One drawing for both tilt shafts of a telescope cradle; 24 a year. Stations run outward from the cradle's cheek.

- Cheek: 32 bore, 3 deep; six M5 screws on a 60 circle from 0 degrees, 9 mm into the shaft; two 4 mm dowels at 90 and 270 degrees.
- 3 to 11: fixed 77 bore, with a felt ring for a 76 track at 5 to 9.
- 14 to 44: bearings of 40 bore, or one and a spacer; shoulder 47.
- 44 to 56: hub of 38 bore, key 6 x 6 x 10 at 50 degrees.
- 56 to 64: lock nut M35 x 1.5, which clamps hub and bearings.
- 65 to 91: hub of 30 bore; on one side a brake with key 4 x 4 x 12, also at 50 degrees.
- A fibre with a 10 mm plug passes along the axis.
- Torque: 36 N m at the larger key, 6 at the smaller. Damp air.

The diameters step down outward, so everything slides on from one end and a lathe makes the shaft in two settings. Bearing journal, spigot and felt track need to run true to each other.

Strength is no issue in the tube: 36 N m in a 40 mm shaft with a 22 mm bore gives about 3 MPa. The keyways decide. The larger key's straight flanks see about 160 MPa, so I choose 42CrMo4, nickel-plated against damp. The 22 mm bore passes the plug easily; under the brake's keyway, 2.5 deep, it leaves 1.5 mm of wall, as little as I accept for 6 N m.

The flange is 76 across and 10 thick, so its rim is the felt's track and its depth holds the M5 threads. The journal and the 38 mm seat each end 0.5 short of what they carry, so the nut clamps the rings and hub, never the shaft's own steps. Both keyways are cut in every shaft.

The model, in CadQuery:

```python
"""Elevation shaft, outward along z; the cheek's outer face, where the brief's stations start, is at z = 194."""

import math
import cadquery as cq

LEAD_IN = 0.5
SLIP = 0.04
TIGHT = 0.01  # k5 bearing journals; the rings are held against shoulders


def polar(r, degrees):
    return r * math.cos(math.radians(degrees)), r * math.sin(math.radians(degrees))


def bolt_circle(count, d, start=0):
    return [polar(d / 2, start + 360 * k / count) for k in range(count)]


EL_D, EL_W = 40, 15  # 7008 and 6008
EL_BORE = 22
EL_COLLAR = 47
CHEEK_OUT = 194
EL_FLANGE_D, EL_FLANGE_END, EL_SPIGOT = 76, 204, (32, 2.5)
CHEEK_SCREWS, CHEEK_DOWELS = bolt_circle(6, 60), bolt_circle(2, 60, 90)  # 6 x M5 on 60, two dowels
EL_SEAT = 208
EL_PAIR_END = EL_SEAT + 2 * EL_W
HUB_SEAT_D, HUB_END = 38, EL_PAIR_END + 12
KEY_W, KEY_L, KEY_SUNK, KEY_ANGLE = 6, 10, 3.5, 50  # DIN 6885 A 6 x 6
NUT_THREAD = 35
NUT_T = 8
EL_ENCODER_BORE = 30
EL_ENCODER_AT = HUB_END + NUT_T + 1
EL_SHAFT_END = 285
EL_STATOR_AT = 229
EL_STATOR_H = 30
EL_STATOR_END = EL_STATOR_AT + EL_STATOR_H
BRAKE_AT = EL_STATOR_END + 5
BRAKE_T = 15
BRAKE_KEY_W, BRAKE_KEY_L, BRAKE_KEY_SUNK = 4, 12, 2.5  # DIN 6885 A 4 x 4, as deep as the hollow shaft allows


def drill(points, d, depth):
    return cq.Workplane("XY", origin=(0, 0, CHEEK_OUT)).pushPoints(points).circle(d / 2).extrude(depth)


def ream(points, d, depth):
    """A blind dowel hole, drilled a little deeper than the reamer goes."""
    return drill(points, d, depth).union(drill(points, d - 0.2, depth + 0.5))


def outline(profile):
    """(radius, z) corners of a turned section given as (diameter, z[, chamfer]); outside square corners get the lead-in."""
    points = [cq.Vector(p[0] / 2, p[1]) for p in profile]
    turning = sum(a.cross(b).z for a, b in zip(points, points[1:] + points[:1]))
    corners = []
    for k, here in enumerate(points):
        before, after = (points[k - 1] - here).normalized(), (points[(k + 1) % len(points)] - here).normalized()
        square = abs(before.dot(after)) < 1e-6 and after.cross(before).z * turning > 0
        size = profile[k][2] if len(profile[k]) > 2 else LEAD_IN * square
        corners += [here + before * size, here + after * size] if size else [here]
    return [(p.x, p.y) for p in corners]


def key_slot(r, z, length, width):
    """A keyway cutter standing on its floor at radius r, long way along the shaft."""
    floor = cq.Plane(origin=(*polar(r, KEY_ANGLE), z), xDir=(0, 0, 1), normal=(*polar(1, KEY_ANGLE), 0))
    return cq.Workplane(floor).slot2D(length, width).extrude(width)


THREAD_RELIEF = (HUB_END - 0.5, HUB_END + 2.5)
ELEVATION_SHAFT = [(EL_BORE, CHEEK_OUT - EL_SPIGOT[1], 1), (EL_SPIGOT[0] - SLIP, CHEEK_OUT - EL_SPIGOT[1]), (EL_SPIGOT[0] - SLIP, CHEEK_OUT), (EL_FLANGE_D, CHEEK_OUT, 1), (EL_FLANGE_D, EL_FLANGE_END),
                   (EL_COLLAR, EL_FLANGE_END), (EL_COLLAR, EL_SEAT), (EL_D + TIGHT, EL_SEAT), (EL_D + TIGHT, EL_PAIR_END - 0.5), (HUB_SEAT_D - SLIP, EL_PAIR_END - 0.5), (HUB_SEAT_D - SLIP, THREAD_RELIEF[0], 0),
                   (NUT_THREAD - 2.4, THREAD_RELIEF[0]), (NUT_THREAD - 2.4, THREAD_RELIEF[1]), (NUT_THREAD, THREAD_RELIEF[1], 0), (NUT_THREAD, EL_ENCODER_AT, 1),
                   (EL_ENCODER_BORE - SLIP, EL_ENCODER_AT), (EL_ENCODER_BORE - SLIP, EL_SHAFT_END), (EL_BORE, EL_SHAFT_END, 1)]

shaft = (
    cq.Workplane("XZ")
    .polyline(outline(ELEVATION_SHAFT))
    .close()
    .revolve(360, (0, 0, 0), (0, 1, 0))
    .cut(drill(CHEEK_SCREWS, 5, EL_FLANGE_END - CHEEK_OUT))
    .cut(ream(CHEEK_DOWELS, 4, 6))
    .cut(key_slot(HUB_SEAT_D / 2 - KEY_SUNK, (EL_PAIR_END + HUB_END) / 2 - 0.5, KEY_L, KEY_W))
    .cut(key_slot(EL_ENCODER_BORE / 2 - BRAKE_KEY_SUNK, BRAKE_AT + BRAKE_T / 2, BRAKE_KEY_L, BRAKE_KEY_W))
)

result = shaft
```
